Slotted photo sensors on the side of a linear axis must see where its table is, so the table carries a flag past them at up to 500 mm/s. From the table's side face and the line of its two M4 threads, which are 50 mm apart, the sensors' 5 mm slots are centred 17.75 out and reach from 55.5 to 64.5 below; between them and the table a body cover stands 8.5 out, with its top 14.5 below the line. The two end sensors are 471 mm apart and have to switch 455 mm apart. Make it for 400 modules a year, used indoors.

The flag has to step out over the body cover and drop into the slots. One strip of 1.5 mm S355, laser cut and folded to a Z, does that with two bends, and the finished flag is painted.

The upper leg lies on the table's side with two 4.5 mm holes. The step passes 5.5 mm above the cover, and the lower leg hangs 8.5 mm outside it. In the slot, 1.5 mm of sheet leaves 1.75 mm on each side, and the tip stops 2 mm above the slot's floor.

The switching distance sets the tongue's width: 471 - 455 = 16 mm. Above the sensors the flag widens to 70 mm, which takes in both screws and stiffens the long leg. All outline corners are rounded to 2 mm for hands and wiping cloths.

CAD program (CadQuery, mm):

```python
"""Sensor flag. y = 0 is the face that lies on the table's side; z = 0 is 126.5 below the line of the two threads."""

import cadquery as cq

TABLE_W = 203
SHEET_T = 1.5
BEND_R = 1.5
BEND_OUT = BEND_R + SHEET_T
FLAG_W, FLAG_TOP, FLAG_STEP_Z, FLAG_Y, FLAG_SHOULDER_Z, TONGUE_W, TONGUE_Z = 70, 133, 119, 120, 85, 16, 64
FLAG_SCREW_X, FLAG_SCREW_Z, FLAG_CORNER = 25, 126.5, 2
BOTH = (-1, 1)


def bend(y, z):
    """Selects the edge along x at (y, z)."""
    return cq.selectors.NearestToPointSelector((0, y, z))


reach = FLAG_Y - TABLE_W / 2

outline = (
    cq.Workplane("XZ")
    .polyline([
        (TONGUE_W / 2, TONGUE_Z),
        (TONGUE_W / 2, FLAG_SHOULDER_Z),
        (FLAG_W / 2, FLAG_SHOULDER_Z),
        (FLAG_W / 2, FLAG_TOP),
        (-FLAG_W / 2, FLAG_TOP),
        (-FLAG_W / 2, FLAG_SHOULDER_Z),
        (-TONGUE_W / 2, FLAG_SHOULDER_Z),
        (-TONGUE_W / 2, TONGUE_Z),
    ])
    .close()
    .extrude(reach)
    .edges("|Y")
    .fillet(FLAG_CORNER)
)

screw_holes = (
    cq.Workplane("XZ")
    .pushPoints([(s * FLAG_SCREW_X, FLAG_SCREW_Z) for s in BOTH])
    .circle(4.5 / 2)
    .extrude(reach)
)

flag = (
    cq.Workplane("YZ")
    .polyline([
        (0, FLAG_TOP),
        (-SHEET_T, FLAG_TOP),
        (-SHEET_T, FLAG_STEP_Z),
        (-reach, FLAG_STEP_Z),
        (-reach, TONGUE_Z),
        (SHEET_T - reach, TONGUE_Z),
        (SHEET_T - reach, FLAG_STEP_Z - SHEET_T),
        (0, FLAG_STEP_Z - SHEET_T),
    ])
    .close()
    .extrude(FLAG_W / 2, both=True)
    .edges(bend(-SHEET_T, FLAG_STEP_Z) + bend(SHEET_T - reach, FLAG_STEP_Z - SHEET_T))
    .fillet(BEND_R)
    .edges(bend(-reach, FLAG_STEP_Z) + bend(0, FLAG_STEP_Z - SHEET_T))
    .fillet(BEND_OUT)
    .intersect(outline)
    .cut(screw_holes)
)

result = flag
```
